Gathered trees stand upright in a harvester head while the next one is felled. Two fingers press them back against this rest, which must keep them from leaning.

- It is carried at mid-height by the front edge of a level plate, 20 mm thick. That edge is a shallow vee: each flank runs forward by 15° and ends 46 mm from the middle.
- The rotator turns above the plate, its axis 99 mm behind the bottom of the vee. Its housing is 200 mm in diameter from 66 mm above the plate's middle upward, and tapers in below that, down to 56 mm.
- One finger presses 62 mm above the plate's middle, the other 62 mm below, each with up to 7.1 kN.
- Single stems start at 60 mm diameter.
- Bark, resin and rain; 150 a year.

To keep a stem from leaning, the rest must reach past both fingers. At 160 mm high it ends 18 mm beyond the middle of each. I bend it from 10 mm S355 plate to the vee of the carrying edge, so that it lies flat on that edge for welding.

The rest's top 14 mm stand beside the housing's full width. The back of a plain bend lies 99.95 mm from the axis, where the housing's radius is 100 mm, so it would foul the rotator. A flat is therefore milled on the back of the bend, 103 mm from the axis, 30 mm wide and 20 mm down from the top. It takes off 3 mm and leaves a gap of 3 mm. The end with the flat goes up when the rest is welded on.

Moving the whole rest 3 mm forward would give the same gap. But one of its front corners clears a 196 mm stem in the upright head by only 0.4 mm, and would then stand 2.6 mm inside it.

The vee centres the stem, which touches both flanks up to a diameter of about 330 mm. Larger ones rest on the outer edges.

Above and below the plate the saddle is a cantilever. A finger's 7.1 kN acts 52 mm from the plate's face and makes 370 Nm. The bent section has a modulus of about 1.7 cm³, so the stress is near 220 MPa, against 355 MPa. The flat starts only 2 mm below the upper finger's middle, where the moment is about 14 Nm, so the 7 mm left in the bend are ample. One bend on the brake is all the forming it needs.

The model, in FreeCAD:

```python
"""Stem saddle.

z runs down from its top end, so the middle of the carrying plate is at z = 80. The front is toward -y, and y = 0 is the rotator's axis.
"""

import math
import FreeCAD as App
import Part
from FreeCAD import Vector

MEDIUM = 10
BEND = 1.7  # inside radius, in thicknesses
SADDLE, SADDLE_Z, SADDLE_H = (46, 15), -99, 160  # a shallow vee that stands behind both fingers and keeps a stem upright: half its width, and its angle
SADDLE_FLAT = (-103, 20)  # milled on the back of the bend, clear of the rotator's housing: its y, and how far down from the top


def strip(tip, t):
    """The section of a bent plate: tip is the right end of its back face, and the metal lies in front of it."""
    angle = math.radians(SADDLE[1])
    radius = round(BEND * t)
    right = Vector(math.sin(angle), math.cos(angle), 0)
    left = Vector(-right.x, right.y, 0)
    middle = Vector(0, 1, 0)
    centre = Vector(0, SADDLE_Z - (radius + t) / math.cos(angle), 0)  # both faces bend about it

    back_right = Vector(tip[0], tip[1], 0)
    back_left = Vector(-tip[0], tip[1], 0)
    front_right = back_right - right * t
    front_left = back_left - left * t
    outer = [centre + way * (radius + t) for way in (right, middle, left)]
    inner = [centre + way * radius for way in (left, middle, right)]

    edges = [
        Part.LineSegment(back_right, outer[0]).toShape(),
        Part.Arc(*outer).toShape(),
        Part.LineSegment(outer[2], back_left).toShape(),
        Part.LineSegment(back_left, front_left).toShape(),
        Part.LineSegment(front_left, inner[0]).toShape(),
        Part.Arc(*inner).toShape(),
        Part.LineSegment(inner[2], front_right).toShape(),
        Part.LineSegment(front_right, back_right).toShape(),
    ]
    return Part.Face(Part.Wire(edges))


SADDLE_TIP = (SADDLE[0], SADDLE_Z - SADDLE[0] * math.tan(math.radians(SADDLE[1])))

piece = strip(SADDLE_TIP, MEDIUM).extrude(Vector(0, 0, SADDLE_H))
flat = Part.makeBox(2 * SADDLE[0], MEDIUM, SADDLE_FLAT[1], Vector(-SADDLE[0], SADDLE_FLAT[0], 0))

result = piece.cut(flat)
Part.show(result)
```
